Five gas taps sit on top of a horizontal steel pipe of 16 mm diameter in a kitchen range, each over a hole in the pipe with a rubber gasket between. Each tap must be drawn down onto the pipe from below and stay tight through years of knob turning, at up to 90 °C. A tap has two feet that straddle the pipe. Together they measure 38 mm across the pipe and 18 mm along it, and end 0.2 mm above the level of the pipe's underside. Each foot has an M4 thread from below, 13 mm from the pipe's axis. A frame flange lies 13 mm under the pipe. The taps are 127 mm apart, and 100,000 clamps are needed a year.

A flat plate under the pipe, pulled up by two M4 screws, is the simplest clamp that works. It needs no bend, because the tap's feet end almost level with the pipe's underside.

The plate touches the pipe first. As the screws tighten, its ends rise by at most 0.2 mm and then meet the feet. This limits both the bending of the plate and the squeeze on the gasket, however hard the screws are driven.

I make it 40 × 16 mm, which covers the feet across the pipe, with 4.5 mm holes 26 mm apart. The corners are rounded to 4 mm for the fitter's hands. With screw heads it takes about 5 mm of the 13 mm below the pipe.

The material is 2 mm galvanised steel, blanked and pierced in one stroke and tumbled to remove burrs. At 100,000 a year, one stroke and no coating matter.

The part in CadQuery (millimetres):

```python
"""Valve clamp."""

import cadquery as cq

RAIL_T = 2.0
CLEAR = 4.5
CLAMP_SCREW = 13
SIDES = (1, -1)

result = (
    cq.Workplane("XY")
    .workplane(offset=-RAIL_T)
    .rect(16, 2 * CLAMP_SCREW + 14)
    .extrude(RAIL_T)
    .edges("|Z")
    .fillet(4)
    .faces(">Z")
    .workplane(origin=(0, 0, 0))
    .pushPoints([(0, s * CLAMP_SCREW) for s in SIDES])
    .hole(CLEAR)
)
```
